- Front right upright of a saw's welded cabinet frame; it guides the lifting hood.
- Datum: floor at the machine's mid-plane, below the splash wall's front face; x right, y back, z up.
- The splash wall is 2 mm thick. On its front, backed by the post, sit a 20 mm wide hood rail at x = 518 from z = 856 upward and a guide strip's foot at x = 568. Below z = 912 the wall reaches only to x = 556; beside it the skirt's flange, also 2 mm thick, lies straight on the post, with its screws at x = 578.
- The side panel's inner face is x = 618, z = 130 to 1,840.
- Behind the post: a chain guard and a door lock.
- The roof's frame ends at z = 1,838; a separate piece carries the rail beyond.
- A lift chain, 15 mm wide, runs at x = 480.
- Load: half of the 110 kg hood and lift, 540 N, acts 0.48 m in front: 260 N m.
- Wall side wet, cabinet side dry.
- 40 a year.

Rail, strip, skirt and side panel all need a backing between x = 508 and 618. One wide tube gives it to all of them, where a 40 mm post under the rail would leave the panel's edge 80 mm away.

- **Section:** S235 tube, 120 x 40 x 4 mm, from x = 498 to 618. Its flat backs the rail's full width, and the chain still passes 10 mm away.
- **Strength:** if one section took the hood's whole 260 N m, the stress would be 260,000 / 15,000 = 17 MPa, with the holes deducted.
- **Length:** 1,708 mm, from the panel's lower edge to the roof frame's top.
- **Threads:** M5 and M6, tapped straight into the wall, where 4 mm gives five turns of M5. Seventeen on a 60 mm pitch hold the rail; others take its lower stop, strip, skirt, panel, chain guard and lock.

The tube is sawn and drilled, then welded into the frame and painted. At 40 a year this needs no special tools.

The part in build123d (millimetres):

```python
"""Right post."""

from build123d import *

SIDES = (-1, 1)  # left, right
SKIN = 2
HALF_W, SKIN_Z = 620, 130  # half the machine's width; lower edge of all covers
RIM_Z = 912
CABINET_Z = 1840
PANEL_SCREW_Y, PANEL_SCREW_Z = (32, 780), [237 + 255 * i for i in range(7)]
STRIP_TOP = 1836
STRIP_Z = (RIM_Z + STRIP_TOP) / 2
STRIP_SCREWS = [297 * (i - 1.5) for i in range(4)]  # about the strip's middle
STRIP_FOOT_X = 568
HOOD_STROKE = 900
TUBE, TUBE_WALL, POST_W = 40, 4, 120
FRAME_X, FRAME_TOP = HALF_W - SKIN, CABINET_Z - SKIN
POST_BACK = SKIN + TUBE
SKIRT_SCREW_X, SKIRT_SCREW_Z = 578, (220, 480, 740)
HOOD_RAIL_X = 518
HOOD_CARRIAGE_Z = (895, 1015)
HOOD_RAIL_Z = (sum(HOOD_CARRIAGE_Z) + HOOD_STROKE) / 2
GUARD_SCREWS = [(548, 702 + 525 * i) for i in range(3)]
GUARD_LOCK_AT = (578, 64, 762)
GUARD_LOCK_SCREWS = [(0, 55), (0, 115)]
RAIL_20 = dict(w=20, h=17.5, waist=14.6, pitch=60, hole=6, head=9.5, sink=8.5, top=30, gap=4.6, wide=44, long=77.5, block=50.5, bx=36, by=32, tap=5, deep=6)
HOOD_RAIL_L = HOOD_STROKE + HOOD_CARRIAGE_Z[1] - HOOD_CARRIAGE_Z[0] + RAIL_20["long"]
RAIL_STOP = 20
CUT = Mode.SUBTRACT
PLANES = {"x": Plane.YZ, "y": Plane.XZ, "z": Plane.XY}
WAYS = {"x": Vector(1, 0, 0), "y": Vector(0, 1, 0), "z": Vector(0, 0, 1)}


def about(centres, places):
    return [(a + u, b + v) for a, b in centres for u, v in places]


def boss(d, start, end, at=((0, 0),), axis="z", mode=Mode.ADD):
    with Locations(*[Pos(WAYS[axis] * (start + end) / 2) * PLANES[axis].location * Pos(u, v) for u, v in at]):
        Cylinder(d / 2, abs(end - start), mode=mode)


def drill(d, start, end, at=((0, 0),), axis="z"):
    boss(d, start, end, at, axis, CUT)


def prism(sketch, start, end, axis="z", mode=Mode.ADD):
    extrude(Pos(WAYS[axis] * min(start, end)) * PLANES[axis].location * sketch, amount=abs(end - start), dir=WAYS[axis], mode=mode)


def oblong(w, h, radius=0, at=((0, 0),)):
    with BuildSketch() as sketch:
        with Locations(*at):
            RectangleRounded(w, h, radius) if radius else Rectangle(w, h)
    return sketch.sketch


def box_tube(w, h, wall, start, end, at=(0, 0), axis="z"):
    prism(oblong(w, h, 1.5 * wall, [at]), start, end, axis)
    prism(oblong(w - 2 * wall, h - 2 * wall, 0.5 * wall, [at]), start, end, axis, CUT)


def rail_holes(r, length):
    count = int((length - 1.5 * r["head"]) // r["pitch"]) + 1
    return [r["pitch"] * (i - (count - 1) / 2) for i in range(count)]


def rail_ends(length):
    return [s * (length + RAIL_STOP) / 2 for s in SIDES]


def hood_rail_screws():
    return [(HOOD_RAIL_X, HOOD_RAIL_Z + z) for z in rail_holes(RAIL_20, HOOD_RAIL_L)]


def hood_stop_screws():
    return [(HOOD_RAIL_X, HOOD_RAIL_Z + z) for z in rail_ends(HOOD_RAIL_L)]


def strip_foot_screws():
    return [(STRIP_FOOT_X, STRIP_Z + z) for z in STRIP_SCREWS]


with BuildPart() as post:
    box_tube(POST_W, TUBE, TUBE_WALL, SKIN_Z, FRAME_TOP, (FRAME_X - POST_W / 2, SKIN + TUBE / 2))
    drill(5, SKIN, SKIN + TUBE_WALL, hood_rail_screws() + strip_foot_screws(), "y")
    drill(6, SKIN, SKIN + TUBE_WALL, hood_stop_screws() + [(SKIRT_SCREW_X, z) for z in SKIRT_SCREW_Z], "y")
    drill(5, POST_BACK - TUBE_WALL, POST_BACK, GUARD_SCREWS + about([GUARD_LOCK_AT[::2]], GUARD_LOCK_SCREWS), "y")
    drill(5, FRAME_X - TUBE_WALL, FRAME_X, [(PANEL_SCREW_Y[0], z) for z in PANEL_SCREW_Z], "x")

result = post.part
```
